A driverless carrier backs up at 0.3 m/s, and a rubber safety edge across its tail must touch first. This part holds that edge on the frame.

- Datum: top of the frame's floor plate at the middle of its tail edge. The plate is 190 mm wide and 5 mm thick.
- The edge's rail is 460 mm long and 35 mm high. Its back stands 6 mm behind the datum and its middle 18 mm above.
- The rail takes M5 screws at the middle and 180 mm to each side. Its cable gland, 10 mm across and 12 mm long, points forward 205 mm to the left.
- The body shell's tail wall stands 5 mm ahead of the datum and begins 25 mm above it.
- Load: 667 kg at 0.3 m/s is 30 J. Over 45 mm of rubber that is 670 N on average. Rubber pushes back like a spring, so the peak is about twice that, 1330 N, possibly at one end.
- Painted with the frame; 200 a year.

The bar must pass under the shell and then stand up behind it, which an angle does as it comes. I saw 460 mm of 40 x 40 x 4 angle in S235 and weld its flat leg on the floor plate. The upright leg clears the shell by about 7 mm and backs the full height of the rail.

Each end overhangs the plate by 135 mm. A hit there gives 1330 x 135 = 180 N·m, or about 116 MPa on the angle's 1.55 cm³, before any twist; S235 yields at 235 MPa. An upright flat strip of 40 x 4 has only 0.107 cm³ that way and would see over 1600 MPa.

Three 5.5 mm holes take the rail's screws and a 12 mm hole passes the gland. All four are drilled before welding.

CAD program (CadQuery, mm):

```python
"""Bumper bar.

The origin lies 6 mm behind the datum, level with the floor plate's top. y points forward, so the vehicle's left is -x.
"""

import cadquery as cq

CLEAR = {3: 3.4, 4: 4.5, 5: 5.5, 6: 6.6, 8: 9}  # ISO 273 medium
BASE_Z, BASE_T = 27, 5
FLOOR_Z = BASE_Z + BASE_T
BUMPER_L = 460
BUMPER_LEG = 40
BUMPER_WALL = 4
EDGE_Z = 50
EDGE_SCREW_X = (-180, 0, 180)
EDGE_LEAD_X = 205
EDGE_GLAND_HOLE = 12
BUMPER_HOLES = [*((x, CLEAR[5]) for x in EDGE_SCREW_X), (-EDGE_LEAD_X, EDGE_GLAND_HOLE)]

# Its heel lies on the x axis, and its flat leg points along y.
bar = (
    cq.Workplane("YZ")
    .polyline([
        (0, 0),
        (BUMPER_LEG, 0),
        (BUMPER_LEG, BUMPER_WALL),
        (BUMPER_WALL, BUMPER_WALL),
        (BUMPER_WALL, BUMPER_LEG),
        (0, BUMPER_LEG),
    ])
    .close()
    .extrude(BUMPER_L / 2, both=True)
)
for x, d in BUMPER_HOLES:
    bar = bar.cut(
        cq.Workplane("XZ", origin=(x, 0, EDGE_Z - FLOOR_Z))
        .circle(d / 2)
        .extrude(-BUMPER_WALL)
    )

result = bar
```
